We need 30,000 a year of the part that rocks in a pool cleaner's valve and closes one of two windows at each beat, up to ten times a second, in chlorinated water with sand in it. It hangs on a 4 mm pin in a chamber 55 mm wide and open 63 mm below the pin; two flat seats lean 25 degrees either side of the centre plane, their faces 4.5 mm from the pin's centre, and each has a window 44 mm wide that runs from 11 to 51 mm down the seat. Suction on a closed window is 0.3 bar, and the open side must pass a 15 mm object.

The part must seal on a gritty ledge and take millions of knocks, so I mould it in TPU, at 95 Shore A stiff enough to span the window. The load on it is 0.03 × 44 × 40 = 53 N.

A wedge with 30 degrees between its faces swings 20 degrees from seat to seat. With faces 56 mm long the free edge opens 56 × sin 20° = 19 mm. The width of 53.5 mm laps the window by 4.75 mm a side and leaves 0.75 mm of room for sand. The hole is 4.6 mm, larger than the pin, so that each face can settle flat on its seat.

A solid wedge would sink and cool slowly in the mould. Pockets from both sides leave a 2.6 mm web and a sealing border of about 4.6 mm. The mould parts on that web, and two pins meet to core the hole.

The model, in FreeCAD:

```python
"""Flapper."""

import math
import FreeCAD as App
import Part
from FreeCAD import Vector

DRAFT = 1
SEAT_ANGLE = 25
SWING = 20
FLAPPER_W, FLAPPER_L, FLAPPER_NOSE, APEX_R, FLAPPER_RIM, FLAPPER_WEB = 53.5, 56, 60, 4.5, 4.5, 2.6
VALVE_PIN = (4, 66.6)


def sin(degrees):
    return math.sin(math.radians(degrees))


def cos(degrees):
    return math.cos(math.radians(degrees))


def tan(degrees):
    return math.tan(math.radians(degrees))


def wedge_point(angle, along, out):
    """A point in the Y-Z plane, along a face that leans by angle from -Z, and out from the line through the pin."""
    return along * sin(angle) + out * cos(angle), -along * cos(angle) + out * sin(angle)


def rectangle(y, inset):
    """The flapper's outline from the front, at y, drawn in by inset."""
    x = FLAPPER_W / 2 - inset
    low, top = -1.5 * FLAPPER_NOSE + inset, FLAPPER_NOSE / 2 - inset
    return Part.makePolygon([Vector(-x, y, low), Vector(x, y, low), Vector(x, y, top), Vector(-x, y, top),
                             Vector(-x, y, low)])


def rounded_rectangle(x, y, z, width, height, radius, grow):
    """A rounded rectangle in the X-Z plane at y, centred on x and z, offset outwards by grow."""
    dx, dz = width / 2 - radius, height / 2 - radius
    r = radius + grow
    arcs = []
    for sx, sz, start in ((1, 1, 0), (-1, 1, 90), (-1, -1, 180), (1, -1, 270)):
        arcs.append([Vector(x + sx * dx + r * cos(a), y, z + sz * dz + r * sin(a))
                     for a in (start, start + 45, start + 90)])
    edges = []
    for i, arc in enumerate(arcs):
        edges.append(Part.Arc(*arc).toShape())
        edges.append(Part.LineSegment(arc[2], arcs[(i + 1) % 4][0]).toShape())
    return Part.Wire(edges)


angle = SEAT_ANGLE - SWING / 2
corner, root = wedge_point(angle, FLAPPER_L, APEX_R), wedge_point(angle, 0, APEX_R)
x = -FLAPPER_W
points = [Vector(x, -root[0], root[1]), Vector(x, -corner[0], corner[1]), Vector(x, 0, -FLAPPER_NOSE),
          Vector(x, corner[0], corner[1]), Vector(x, root[0], root[1])]
edges = [Part.LineSegment(a, b).toShape() for a, b in zip(points, points[1:])]
edges.append(Part.Arc(points[-1], Vector(x, 0, APEX_R), points[0]).toShape())
flapper = Part.Face(Part.Wire(edges)).extrude(Vector(2 * FLAPPER_W, 0, 0))

inset = 25 * tan(0.6)
sides = Part.makeLoft([rectangle(-25, inset), rectangle(0, 0), rectangle(25, inset)], True, True)
flapper = flapper.common(sides)

# Two pockets in each sealing face and four in the nose, down to an even web
width = (FLAPPER_W - FLAPPER_WEB) / 2 - FLAPPER_RIM - 0.7
spacing = width + FLAPPER_WEB + 0.6
for top, low in ((-FLAPPER_RIM - 0.5, corner[1] + FLAPPER_RIM), (corner[1], -FLAPPER_NOSE - 5)):
    for x in (-spacing / 2, spacing / 2):
        floor = rounded_rectangle(x, -FLAPPER_WEB / 2, (top + low) / 2, width, top - low, 1.2, 0)
        mouth = rounded_rectangle(x, -FLAPPER_WEB / 2 - 25, (top + low) / 2, width, top - low, 1.2, 25 * tan(DRAFT))
        pocket = Part.makeLoft([floor, mouth], True, True)
        flapper = flapper.cut(pocket)
        flapper = flapper.cut(pocket.mirror(Vector(0, 0, 0), Vector(0, 1, 0)))

# The hole is oversize, so that the faces seat flat.
flapper = flapper.cut(Part.makeCylinder(VALVE_PIN[0] / 2 + 0.3, FLAPPER_W + 2,
                                        Vector(-FLAPPER_W / 2 - 1, 0, 0), Vector(1, 0, 0)))

result = flapper
Part.show(result)
```
